On each side of a weight rack, a removable front leg is held between two cheeks welded to the upright. Design the cheek on the outer side; 40,000 a year.

Measure from the point where the two tubes' axes cross, forward along the leg and up along the upright. Both tubes are 50 mm deep seen from the side, with 12 mm corners, so their side faces are flat for 13 mm either side of the axis. The cheek lies along those faces, 0.3 mm off them, so that the leg still goes in once coated; the weld bridges that gap at the upright.

- M10 cross bolts pass at 50 and 150 mm forward, height 0. Each brings up to 2.5 kN to this cheek and must not work loose in its hole.
- A 25 mm plate post, 25.14 mm when coated, passes through at 50 mm forward, 55 mm up, and presses down with 1.4 kN. A 49 mm sleeve round it butts on the outer face.

The facing cheek has the same bolts but takes only an M10 bolt at the post. Allow 1.5 times the loads.

A flat plate does this job, so the cheek is 3 mm S235, pierced and blanked in one stroke. At a cross bolt, 2.5 kN on 10 x 3 mm is 83 MPa of bearing, or 125 MPa at 1.5 times. The cross holes are 10.5 mm, a close fit, because the bolts carry the leg by bearing and any play lets it tilt. The post hole is 25.5 mm, which still passes the post once both are coated.

The rear and lower edges lie 13 mm from the axes, where the flats of the tubes end. The rear edge then gives 140 mm of straight seam along the upright for the weld.

The nose runs to about 170 mm, which leaves steel round the front bolt. Above it the front edge rakes back at 20 degrees into a 175 mm arc, since nothing sits in that corner. All corners are rounded for the die. Nothing in the outline depends on the post hole, so the facing cheek can share it.

CAD program (CadQuery, mm):

```python
"""Outer cheek."""

from math import radians, tan
import cadquery as cq

TUBE_H = 50
TUBE_R = 12
PLATE_T = 3  # both cheeks
CHEEK_EDGE = TUBE_H / 2 - TUBE_R  # the rear and lower edges follow the flats of the tubes
CHEEK_H, CHEEK_NOSE, CHEEK_RAKE = 150, 176, 20
CHEEK_ARC, CHEEK_NOSE_R, CHEEK_R = 175, 15, 5
CROSS_BOLTS, CROSS_HOLE = (50, 150), 10.5  # ISO 273 fine: these bolts carry the front leg by bearing in their holes
POST_HOLE = 25.5
UPPER_POST = (50, 55)
CHEEK_CORNERS = [  # reach, height, radius
    (-CHEEK_EDGE, -CHEEK_EDGE, CHEEK_R),
    (CHEEK_NOSE, -CHEEK_EDGE, CHEEK_NOSE_R),
    (CHEEK_NOSE - CHEEK_H * tan(radians(CHEEK_RAKE)), CHEEK_H - CHEEK_EDGE, CHEEK_ARC),
    (-CHEEK_EDGE, CHEEK_H - CHEEK_EDGE, CHEEK_R),
]


def plate(corners, thickness):
    body = cq.Workplane("XY").polyline([(x, y) for x, y, _ in corners]).close().extrude(thickness)
    for x, y, radius in corners:
        body = body.edges(cq.selectors.NearestToPointSelector((x, y, thickness / 2))).fillet(radius)
    return body


result = (
    plate(CHEEK_CORNERS, PLATE_T)
    .faces(">Z")
    .workplane(origin=(0, 0, PLATE_T))
    .pushPoints([(reach, 0) for reach in CROSS_BOLTS])
    .hole(CROSS_HOLE)
    .pushPoints([UPPER_POST])
    .hole(POST_HOLE)
)
```
